Closing the back of a servo motor, this shield carries a sliding 40 x 12 bearing under about 111 N, the wave spring of 75 N behind it, and the encoder's torque spring. Taking the housing's rear face as zero and rearward as positive, the bearing lies from -13 to -1 mm with 2 mm for the spring; the housing has a 101 mm register with an O-ring in its mouth, M5 threads at 51.2 mm to each side and 33 up and down, and, seen from behind, a 3 mm dowel 27 to the right and 52 below the axis; the shaft's 16 mm tail passes through to 8 mm; the encoder's spring seats at 12.5 on two M3 screws 36 mm to each side; and a cover with a 94.92 mm spigot 3 long seats at 16.5 with four M4 on a 106 mm circle from 10 degrees and a dowel at 250, counted anticlockwise from the right as seen from behind. Drivers for the M8 mounting screws pass at 46 mm across and up, sensor leads cross at 37 mm radius and 247.5 degrees, dust and water jets must stay out (IP65), and 5,000 are made a year.

I make it as an A380 die casting, with the seats turned and the holes drilled afterwards.

A hub reaches forward to the bearing and is tied to the spigot by eight ribs. Its bore is 40.02 mm, so the ring can slide under the spring as the motor warms. A 4 mm web behind it takes the spring's push and has a 6 mm hole for the sensor leads.

The plate is 5 mm thick, with its corners cut back for the mounting screws. The ring behind it is 114 mm across, so a 13 mm screw head on its way in passes with about 1.3 mm to spare. The ring is scalloped round the M5 heads and cored out between its screw bosses, which keeps its walls even.

Two lugs rise to 12.5 mm for the encoder's spring. The cover's register has its O-ring groove in the corner, and its M4 threads are blind.

CAD program (build123d, mm):

```python
"""Rear shield. z = 0 is the housing's rear face; z points rearward, y up, and x to the right as seen from behind.
REAR_BEARING_AT and REAR_AT are counted from the motor's mounting face, 210 further forward."""

from math import cos, radians, sin, tan
from build123d import *

STOCK = 0.5  # on cast faces that are machined
DRAFT = 1.5
BREAK = 0.3
LEAD_IN = 0.5
SLIP = 0.08  # off a spigot's diameter, H7/f7
PITCH = {3: 0.5, 4: 0.7, 5: 0.8, 6: 1.0}
CLEARANCE = {3: 3.4, 4: 4.5, 5: 5.5}
GROOVE_WIDTH = 2.1
GROOVE_DEPTH = 1.15
FRAME = 115
FLANGE = 10
HEIGHT = FRAME / 2
RECESS = 86
RIBS = 8
RIB_WIDTH = 2.2
TIE_X, TIE_Y = 51.2, 33  # the M5 screws into the housing
DOWEL, DOWEL_LENGTH, DOWEL_PROUD, DOWEL_SPOT = 3, 8, 2.5, (27, -52)
REAR_BEARING, REAR_BEARING_AT = (17, 40, 12), 197  # 6203, sealed, floating
BEARING_HUB_WALL = 4.2
SPRING_ROOM = 2
HOUSING = 200
NOTCH, NOTCH_RADIUS = 37, 8
REGISTER = 101
SPIGOT = 4
REAR_AT = FLANGE + HOUSING
REAR_PLATE, RING_D, RING_END = 5, 114, 16.5
WEB_HOLE, LUG_FACE, LUG_WIDTH, LUG_CLEAR = 19, 12.5, 7.5, 29.5
SENSOR_HOLE, SENSOR_RADIUS, SENSOR_ANGLE = 6, 37, 247.5  # between two ribs, for the thermistors' leads
COVER_CIRCLE, COVER_ANGLE = 106, 10
COVER_REGISTER = 95
COVER_DOWEL_ANGLE = 250
COUPLING_LONG = 36


def polar(radius, angle):
    return radius * cos(radians(angle)), radius * sin(radians(angle))


def circle_of(diameter, count, first):
    return [polar(diameter / 2, first + k * 360 / count) for k in range(count)]


def corners(x, y):
    return [(x, y), (-x, y), (-x, -y), (x, -y)]


TIES = corners(TIE_X, TIE_Y)
COVER_SCREWS = circle_of(COVER_CIRCLE, 4, COVER_ANGLE)
COVER_DOWEL_SPOT = polar(COVER_CIRCLE / 2, COVER_DOWEL_ANGLE)
SHIELD_FEET = circle_of(2 * COUPLING_LONG, 2, 0)
SENSOR_SPOT = polar(SENSOR_RADIUS, SENSOR_ANGLE)


def lean(depth, angle=DRAFT):
    return depth * tan(radians(angle))


def outline(points, plane=Plane.XZ):
    """A closed outline on a plane; a third number rounds that corner."""
    with BuildSketch(plane) as sketch:
        Polygon(*[p[:2] for p in points], align=None)
        for x, y, *radius in points:
            if any(radius):
                fillet(sketch.vertices().sort_by_distance((x, y, 0))[0], radius[0])
    return sketch.sketch


def mirrored(points):
    """The right half of an outline, completed by its left half."""
    return points + [(-p[0], *p[1:]) for p in reversed(points) if p[0]]


def rounded(width, height, radius, plane):
    with BuildSketch(plane) as sketch:
        RectangleRounded(width, height, radius)
    return sketch.sketch


def level(z):
    return Plane.XY.offset(z)


def turned(points):
    """A solid of revolution about z, from (radius, z) corners."""
    with BuildPart() as solid:
        revolve(outline(points), Axis.Z)
    return solid.part


def cone(d0, z0, d1, z1):
    return turned([(0, z0), (d0 / 2, z0), (d1 / 2, z1), (0, z1)])


def drilled(d, depth):
    """A blind hole, sunk toward -z, that ends in the drill's point."""
    return turned([(0, 1), (d / 2, 1), (d / 2, -depth), (0, -depth - d / 2 / tan(radians(70)))])


def reamed(d, depth):
    """A blind reamed hole, sunk toward -z, with the pilot drill's tip under it."""
    pilot = d / 2 - 0.1
    return turned([(0, 1), (d / 2, 1), (d / 2, -depth), (pilot, -depth), (pilot, -depth - 0.6), (0, -depth - 0.6 - pilot / tan(radians(70)))])


def tapped(d, thread, depth):
    """A blind tapped hole, sunk toward -z."""
    core = (d - PITCH[d]) / 2
    return turned([(0, 1), (d / 2, 1), (d / 2, -thread), (core, -thread), (core, -depth), (0, -depth - core / tan(radians(70)))])


def facing_front(z):
    """A face at z that looks toward the shaft end; y is turned over on it."""
    return Plane(origin=(0, 0, z), x_dir=(1, 0, 0), z_dir=(0, 0, -1))


def turned_over(points):
    return [(x, -y) for x, y in points]


def frame_outline(plane, inset=0):
    """The square with its four corners relieved for the mounting bolts."""
    side, wall = HEIGHT - inset, NOTCH - inset
    quarter = [(side, wall, 0.6), (wall, wall, NOTCH_RADIUS + inset), (wall, side, 0.6)]
    return outline(mirrored([(x, -y, r) for x, y, r in reversed(quarter)] + quarter), plane)


def register_profile(d):
    """A spigot's seat with its O-ring groove: (radius, depth below the face)."""
    return [(d / 2 + GROOVE_WIDTH, 0), (d / 2 + GROOVE_WIDTH, GROOVE_DEPTH), (d / 2 + BREAK, GROOVE_DEPTH), (d / 2, GROOVE_DEPTH + BREAK)]


DOWEL_DEPTH = DOWEL_LENGTH - DOWEL_PROUD
DOWEL_SLIP, DOWEL_SLIP_DEPTH = DOWEL + 0.2, DOWEL_PROUD + 0.5


def rib_section(plane, top, floor, width):
    """A cast rib that stands from z = floor to z = top, with a round crest and filleted roots."""
    way = 1 if top > floor else -1
    root = width / 2 + lean(abs(top - floor), 5)
    foot = floor - way * 0.1
    return outline(mirrored([(root + 1, floor - way), (root + 1, foot), (root, foot, 1), (width / 2, top, width * 0.4)]), plane)


def arc_pocket(circle, width, floor, mouth, start, arc):
    """A drafted pocket along an arc, which cores out a thick ring."""
    with BuildPart() as pocket:
        with BuildSketch(level(floor)):
            with BuildLine(mode=Mode.PRIVATE) as line:
                CenterArc((0, 0), circle / 2, start, arc)
            SlotArc(line.wire(), width - 2 * lean(mouth - floor, 3))
        extrude(amount=mouth - floor, dir=(0, 0, 1), taper=-3)
        fillet(pocket.edges().group_by(Axis.Z)[0], 0.6)
    return pocket.part


FRONT_SPIGOT = [(RECESS / 2, FLANGE + SPIGOT), ((REGISTER - SLIP) / 2 - LEAD_IN, FLANGE + SPIGOT), ((REGISTER - SLIP) / 2, FLANGE + SPIGOT - LEAD_IN), ((REGISTER - SLIP) / 2, FLANGE)]
REAR_WEB = REAR_BEARING_AT + REAR_BEARING[2] + SPRING_ROOM - REAR_AT
REAR_HUB_END = REAR_BEARING_AT - REAR_AT
REAR_SEAT_D = REAR_BEARING[1] + 0.02  # G6, so that the ring can slide
RING_POCKET = (104.8, 3.5, REAR_PLATE)  # circle, width, floor
BOSS_ANGLE = 6.2  # from a hole in the ring to the centre of a pocket's round end


def rear_shield_casting():
    ring_end, spigot_end, hub_end, lug_face = RING_END + STOCK, -SPIGOT - STOCK, REAR_HUB_END - STOCK, LUG_FACE + STOCK
    spigot, register, seat = REGISTER / 2 + STOCK, COVER_REGISTER / 2 - STOCK, REAR_SEAT_D / 2 - STOCK
    hub, floor = REAR_BEARING[1] / 2 + BEARING_HUB_WALL, REAR_WEB - STOCK
    with BuildPart() as casting:
        loft([frame_outline(level(-STOCK)), frame_outline(level(REAR_PLATE), lean(REAR_PLATE + STOCK, 2))])
        Cylinder(spigot - 1, 4 * REAR_PLATE, mode=Mode.SUBTRACT)
        revolve(outline([
            (WEB_HOLE / 2 - 0.2, floor), (seat - lean(floor - hub_end, 2.6), floor, 0.8), (seat, hub_end), (hub, hub_end), (hub + lean(floor - hub_end, 2.6), REAR_WEB, 1.5),
            (spigot - 2.8, REAR_WEB, 1.2), (spigot - 2.3, spigot_end), (spigot, spigot_end), (spigot + 0.3, -STOCK), (RING_D / 2 + 0.2, -STOCK),
            (RING_D / 2 - 0.2, ring_end), (register, ring_end), (register - lean(ring_end - REAR_PLATE, 3), REAR_PLATE, 1.5), (WEB_HOLE / 2, REAR_PLATE),
            (WEB_HOLE / 2 - 0.5, REAR_WEB + 1)]), Axis.Z)
        for k in range(RIBS):
            rib = extrude(rib_section(Plane.YZ.offset(hub - 1), 1 - SPIGOT, REAR_WEB, RIB_WIDTH), spigot - 1.2 - hub, dir=(1, 0, 0), mode=Mode.PRIVATE)
            add(rib.rotate(Axis.Z, k * 360 / RIBS))
        for x, _ in SHIELD_FEET:  # lugs for the encoder's coupling
            spread, middle = lean(lug_face - REAR_PLATE + 1, 4), (abs(x) + register + 2) / 2 - 2
            length = register + 6 - abs(x)
            loft([rounded(length + 2 * grow, LUG_WIDTH + 2 * grow, 3 + grow, Plane(origin=(middle * x / abs(x), 0, z))) for z, grow in ((REAR_PLATE - 1, spread), (lug_face, 0))])
        with Locations(*TIES):
            add(cone(9.6, REAR_PLATE, 10.8, ring_end), mode=Mode.SUBTRACT)
        holes = sorted([COVER_DOWEL_ANGLE] + [COVER_ANGLE + 90 * k for k in range(5)])
        for start, end in zip(holes, holes[1:]):
            add(arc_pocket(*RING_POCKET, ring_end, start + BOSS_ANGLE, end - start - 2 * BOSS_ANGLE), mode=Mode.SUBTRACT)
    return casting.part


REAR_SPIGOT = [(r, FLANGE - z) for r, z in FRONT_SPIGOT]
REAR_SEAT = [(REAR_SEAT_D / 2 + LEAD_IN, REAR_HUB_END), (REAR_SEAT_D / 2, REAR_HUB_END + LEAD_IN), (REAR_SEAT_D / 2, REAR_WEB), (WEB_HOLE / 2 - 1, REAR_WEB)]
COVER_SEAT = [*[(r, RING_END - z) for r, z in register_profile(COVER_REGISTER)], (COVER_REGISTER / 2, LUG_FACE), (LUG_CLEAR, LUG_FACE)]
COVER_THREAD, COVER_DRILL, LUG_THREAD, LUG_DRILL = 9, 11.5, 7, 9

with BuildPart() as shield:
    add(rear_shield_casting())
    revolve(outline([*REAR_SPIGOT, (FRAME, 0), (FRAME, -20), (0, -20), (0, REAR_HUB_END), (RECESS / 2, REAR_HUB_END)]), Axis.Z, mode=Mode.SUBTRACT)
    revolve(outline([(0, REAR_HUB_END), *REAR_SEAT, (0, REAR_WEB)]), Axis.Z, mode=Mode.SUBTRACT)
    revolve(outline([(0, 20), (FRAME, 20), (FRAME, RING_END), *COVER_SEAT, (0, LUG_FACE)]), Axis.Z, mode=Mode.SUBTRACT)
    with Locations(level(REAR_PLATE)):
        with Locations(*TIES):
            Hole(CLEARANCE[5] / 2)
        with Locations(SENSOR_SPOT):
            Hole(SENSOR_HOLE / 2)
    with Locations(facing_front(0)):
        with Locations(*turned_over([DOWEL_SPOT])):
            add(drilled(DOWEL_SLIP, DOWEL_SLIP_DEPTH), mode=Mode.SUBTRACT)
    with Locations(level(RING_END)):
        with Locations(*COVER_SCREWS):
            add(tapped(4, COVER_THREAD, COVER_DRILL), mode=Mode.SUBTRACT)
        with Locations(COVER_DOWEL_SPOT):
            add(reamed(DOWEL, DOWEL_DEPTH), mode=Mode.SUBTRACT)
    with Locations(level(LUG_FACE)):
        with Locations(*SHIELD_FEET):
            add(tapped(3, LUG_THREAD, LUG_DRILL), mode=Mode.SUBTRACT)

result = shield.part
```
